This gear drives the fast pinion in the two-stage gearbox of a 50 kW wind turbine.

- Pinion: 20 teeth, module 2.5, 20°, straight; its axis is 173.75 mm away. The ratio is 5.95:1.
- Datum: the face of the bearing's inner ring, bore 50 mm. Only this ring may be touched; the outer ring begins at 92 mm diameter.
- The shaft's 68 mm shoulder stands at 64 mm, and the pinion's teeth run from 3 to 65 mm.
- Shaft seat: 60.10 mm, with a key 18 mm wide that stands 4 mm proud.
- Room: the case wall is level with the datum and 160 mm from the axis; another gear starts at 72 mm.
- Torque: 2.1 kNm at rated power, 4.3 kNm when the brake grips (726 Nm × 5.95).
- 257 rpm, dipping in oil.
- 12 a year.

The ratio and centre distance call for 119 teeth. As 119 and 20 share no factor, every tooth meets every pinion tooth and wear spreads evenly.

Braking puts 4,300 / 0.149 = 29 kN on the teeth, or 480 N per millimetre of the 60 mm face. That calls for hard flanks on a tough core, so I use 20MnCr5: turned, hobbed, case-hardened, then ground in the bore and on the flanks. The teeth are 0.125 mm thin for backlash.

A collar 76 mm across and 4 mm long meets the bearing's inner ring alone, and holds the toothed body off the case wall.

The 60.00 mm bore is shrunk onto the 60.10 mm seat, so the grip shares the torque with the key.

Eight 50 mm holes on a 185 mm circle take out 7.4 kg (8 × 1,963 mm² × 60 mm × 7.85 g/cm³). They leave 28 mm of rim under the teeth and 21 mm between holes.

CAD program (CadQuery, mm):

```python
"""Fast wheel. Lightened by a ring of holes.

z = 0 is the face on the shaft's shoulder; the collar's end, at z = 64, lies on the bearing's inner ring.
FAST_FACE and CASE_IN are measured from the middle of the gear case.
"""

import math
import cadquery as cq

LEAD_IN = 1  # chamfer of turned edges
KEYS = {10: (8, 5, 3.3), 14: (9, 5.5, 3.8), 16: (10, 6, 4.3), 18: (11, 7, 4.4), 20: (12, 7.5, 4.9), 28: (16, 10, 6.4)}  # DIN 6885 by width: height, depth in the shaft, depth in the hub
KEYWAY_R = 0.5
FAST_MODULE, FAST_TEETH, FAST_FACE = 2.5, 119, (-90, -30)
CASE_IN = 94
NECK_R = 2


def polar(r, degrees):
    return cq.Vector(r * math.cos(math.radians(degrees)), r * math.sin(math.radians(degrees)))


def gear_outline(module, teeth):
    """Involute teeth of 20 degrees, thinned by 0.05 modules for backlash; the first tooth points along +x."""
    pressure = math.radians(20)
    pitch = module * teeth / 2
    base, tip, root = pitch * math.cos(pressure), pitch + module, pitch - 1.25 * module

    def half(r):
        roll = math.acos(base / r)
        return math.degrees((math.pi / 2 - 0.05) / teeth + math.tan(pressure) - pressure - math.tan(roll) + roll)

    radii = [root + (tip - root) * f for f in (0, 0.15, 0.5, 1)]
    edges = []
    for k in range(teeth):
        a = 360 * k / teeth
        rising = [polar(r, a - half(r)) for r in radii]
        falling = [polar(r, a + half(r)) for r in reversed(radii)]
        onward = polar(root, a + 360 / teeth - half(root))
        edges += [
            cq.Edge.makeSpline(rising),
            cq.Edge.makeThreePointArc(rising[-1], polar(tip, a), falling[0]),
            cq.Edge.makeSpline(falling),
            cq.Edge.makeLine(falling[-1], onward),
        ]
    return cq.Wire.assembleEdges(edges)


BORE, KEY = 60, 18
COLLAR_D, COLLAR_LENGTH = 76, CASE_IN + FAST_FACE[0]
WHEEL_HOLES_D, WHEEL_HOLE_D = 185, 50

width = FAST_FACE[1] - FAST_FACE[0]
wheel = cq.Workplane("XY").add(gear_outline(FAST_MODULE, FAST_TEETH)).toPending().extrude(width)

# The collar meets the bearing.
reach = COLLAR_D / 2 + 1
wheel = (
    wheel.faces(">Z").workplane(origin=(0, 0, 0))
    .circle(COLLAR_D / 2).extrude(COLLAR_LENGTH)
    .edges(cq.selectors.BoxSelector((-reach, -reach, width - 1), (reach, reach, width + 1), boundingbox=True))
    .fillet(NECK_R)
)

wheel = (
    wheel.faces(">Z").workplane(origin=(0, 0, 0))
    .hole(BORE)
    .edges("%CIRCLE")
    .filter(lambda edge: abs(2 * edge.radius() - BORE) < 0.01)
    .chamfer(LEAD_IN)
)

# A DIN 6885 keyway on the +x side of the bore.
keyway = (
    cq.Workplane("XY")
    .box(BORE / 2 + KEYS[KEY][2], KEY, width + COLLAR_LENGTH, centered=(False, True, False))
    .edges("|Z").fillet(KEYWAY_R)
)

holes = (
    cq.Workplane("XY")
    .polarArray(WHEEL_HOLES_D / 2, 22.5, 360, 8)
    .circle(WHEEL_HOLE_D / 2)
    .extrude(width)
)

result = wheel.cut(keyway).cut(holes)
```
